A hydraulic cylinder raises one corner of a load deck. The deck sags and shifts slightly, and the rod must not be bent by it. This part sits between the deck's lift head and the seat on the rod.

From the lift head's flat underside, downward:

- A PTFE-faced washer, 54 x 32 x 1.5 mm, lies against the head. The part must hold it centred, with the washer alone touching the head.
- The seat below is hollow, with a radius of 80 mm, and touches out to 56 mm diameter. Its lowest point is 14 mm down.
- A 16 mm shoulder screw passes through the middle. The deck may shift 0.15 mm and tilt half a degree.
- Load: 11 kN in service, 20 kN at the relief valve's setting.
- Dry, dusty surroundings.

Quantity: 80 a year.

Tilt and sideways shift are kept apart: the crowned face tilts in its seat, and the washer in the flat face slides on the head.

The crown has the seat's 80 mm radius. On a 60 mm diameter it falls less than 6 mm from middle to rim, so the rim is still 7.7 mm thick. Contact covers about 2,200 mm², which gives 5 MPa in service and 9 MPa at the relief setting. Quenched and tempered 42CrMo4 resists wear on this rubbing face. Crown and bore are turned from bar; the pad is then parted off, faced and recessed.

The recess is 54.2 mm wide and 1 mm deep, so the 1.5 mm washer stands 0.5 mm proud and steel never rubs on the head. A 19 mm bore leaves 1.5 mm all round the screw. The washer takes the deck's shift, but half a degree of tilt swings the pad 0.7 mm about the centre of its 80 mm sphere, which is just under half of that gap.

CAD program (FreeCAD, mm):

```python
"""Rod pad. The convex half of the spherical seat; the slide washer lies in its flat side, and z = 0 is the lift head's underside. It is drawn crown up: +z points down in the vehicle."""

import FreeCAD as App
import Part
from FreeCAD import Vector

HEIGHT = 450
PLATE = 6.35
DECK_TUBE = 88.9
DECK_UNDER = HEIGHT - PLATE
DECK_LOW = DECK_UNDER - DECK_TUBE
ROD_TOP = 335
PAD_D = 60
PAD_SPHERE = 80
PAD_CROWN = 14
PAD_BORE = 19
SLIDE_WASHER, SLIDE_WASHER_PROUD = (54, 32, 1.5), 0.5  # PTFE-faced, so that a rod takes no side load


def cyl(d, z0, z1):
    """An upright cylinder from z0 to z1."""
    return Part.makeCylinder(d / 2, z1 - z0, Vector(0, 0, z0))


PAD_STACK = DECK_LOW - ROD_TOP

pad = Part.makeSphere(PAD_SPHERE, Vector(0, 0, PAD_CROWN - PAD_SPHERE))
pad = pad.common(cyl(PAD_D, SLIDE_WASHER_PROUD, PAD_STACK))
pad = pad.cut(cyl(PAD_BORE, 0, PAD_STACK))
pad = pad.cut(cyl(SLIDE_WASHER[0] + 0.2, 0, SLIDE_WASHER[2]))

result = pad
Part.show(result)
```
